- Closes the filler of a drone's 16 litre pesticide tank; opened by gloved hand at every refill.
- Datum: the neck's mouth, z outward along its axis.
- Neck: 103 mm outside, 90 mm bore. Trapezoidal thread, 109 mm across, pitch 6 mm, flanks 15 degrees, crest 2 mm wide, two turns from z = -15. It is a hollow plastic moulding and varies by several tenths. Below z = -20 it flares.
- Seal: foam ring, 104.3 x 90 x 3 mm, pressed to 2 mm. It must stay in the cap when that comes off.
- A bought duckbill valve for a 6 mm hole lets air in as the tank empties; it shouldn't stick out to be knocked.
- Load: about 25 N from the liquid if a full tank tips over.
- 800 a year.

Polypropylene stands the chemicals and is light. The neck's thread is coarse because the neck varies, and the cap's groove has to be 3 mm deep to match. That is too deep to strip off a core. At 800 a year an unscrewing core costs more than it saves, so the cap is moulded with a plain bore and threaded on the lathe.

The bore is 104.6 mm, so the threads overlap by 2.2 mm a side. The groove is 110.6 mm, which leaves 0.8 mm for the neck's variation. The thread runs out into a relief, and both its ends are chamfered blunt.

Beside the floor the bore is only 103.8 mm, and that grips the foam ring. The top is 2.6 mm thick and dished for stiffness. The valve's hole sits 1.5 mm below the top. The skirt is 118 mm across at its rim and ends at z = -18.4, above the flare.

A glove wet with spray would slip on a smooth skirt, so twelve ribs run up it to turn the cap by. They stand 2 mm out of the skirt, but 1.3 mm out of the thicker band at its rim, where they are 3 mm wide and measure 120.6 mm across. They start at the rim, where the mould parts, and taper toward the top, so that they draw with the mould. On the lathe, soft jaws bored to suit grip the cap by its ribs, four to a jaw.

CAD program (CadQuery, mm):

```python
"""Tank cap. z = 0 is the face that presses the seal."""

import math
import cadquery as cq


def tan(angle):
    return math.tan(math.radians(angle))


def moulded_thread(root, crest, pitch, z, tip, flank=30, turns=2):
    """A right-handed ridge, which starts on +y at the height z."""
    foot = root + math.copysign(0.3, root - crest)
    base = tip + 2 * abs(crest - foot) * tan(flank)
    ridge = (
        cq.Workplane("XZ")
        .polyline([(foot, -base / 2), (crest, -tip / 2), (crest, tip / 2), (foot, base / 2)])
        .close()
        .sweep(cq.Wire.makeHelix(pitch, turns * pitch, foot), isFrenet=True)
    )
    return ridge.rotate((0, 0, 0), (0, 0, 1), 90).translate((0, 0, z))


def rib_section(z, tip, half, radius=0.8):
    """A rib's outline at the height z, with its outer corners rounded."""
    return (
        cq.Workplane("XY", origin=(0, 0, z))
        .moveTo(r + 4, half)
        .lineTo(r + 4, -half)
        .lineTo(tip - radius, -half)
        .tangentArcPoint((radius, radius))
        .lineTo(tip, half - radius)
        .tangentArcPoint((-radius, radius))
        .close()
        .val()
    )


FILLER_D, FILLER_PITCH, FILLER_BORE = 103, 6, 90
FILLER_CREST, FILLER_FLANK, FILLER_START = 109, 15, -15  # a trapezoidal thread that engages 2.2 a side and has 0.8 of room for the neck's shrinkage
CAP_D, CAP_H, CAP_WALL = 118, 23, 2.6
CAP_RIBS = 12  # for a wet glove; three lathe jaws take four each
CAP_BORE, CAP_GROOVE, GROOVE_TIP = FILLER_D + 1.6, FILLER_CREST + 1.6, 2.4
CAP_RELIEF = (-2.5, -7.5, CAP_GROOVE / 2 + 0.15)  # from, to, radius: the thread runs out here
CAP_LEAD = 2.5  # both ends of the thread are chamfered down to its root, so that its ridge ends blunt
CAP_SEAL, CAP_SQUEEZE = (CAP_BORE - 0.3, FILLER_BORE, 3), 1  # outside, bore, thickness: closed-cell foam, which a hand can squeeze by a third
VENT_D, VENT_SINK = 6, 1.5
GROOVE_START = FILLER_START - CAP_SEAL[2] + CAP_SQUEEZE + 0.38  # the seal lifts the cap until the flanks bear
threaded = True

rim, r, skirt = CAP_WALL - CAP_H, CAP_BORE / 2, CAP_D / 2
top, foot, relief = CAP_RELIEF
bore = [(r - 0.36, top), (relief, top), (relief, foot), (r, foot - CAP_LEAD), (r, rim + CAP_LEAD), (relief, rim)] if threaded else [(r - 0.1, rim)]
cap = (
    cq.Workplane("XZ")
    .polyline([(VENT_D / 2, -VENT_SINK), (9, -VENT_SINK), (12, -3), (32, -3), (36, 0), (r - 0.4, 0), *bore, (skirt, rim), (skirt - 0.1, rim + 3),
               (skirt - 0.8, rim + 4), (skirt - 1.3, CAP_WALL), (35, CAP_WALL), (31, CAP_WALL - 3), (13, CAP_WALL - 3), (10, CAP_WALL - VENT_SINK),
               (VENT_D / 2, CAP_WALL - VENT_SINK)])
    .close()
    .revolve(360, (0, 0, 0), (0, 1, 0))
    .faces(">Z")
    .edges(cq.selectors.RadiusNthSelector(-1))
    .fillet(2.5)
)

# A rib's height, tip and half width: it tapers from the rim up, and its upper end slopes into the skirt
rib = cq.Solid.makeLoft(
    [rib_section(z, tip, half) for z, tip, half in ((rim, skirt + 1.3, 1.5), (-2, skirt + 0.8, 1.2), (0, skirt - 1.6, 1.1))],
    True,
)
cap = cap.union(cq.Workplane("XY").polarArray(0, 0, 360, CAP_RIBS).eachpoint(lambda loc: rib.moved(loc)))

if threaded:
    for k in (-1, 0, 1):
        cap = cap.cut(moulded_thread(r, CAP_GROOVE / 2, FILLER_PITCH, GROOVE_START + k * FILLER_PITCH, GROOVE_TIP, FILLER_FLANK, 1))

result = cap
```
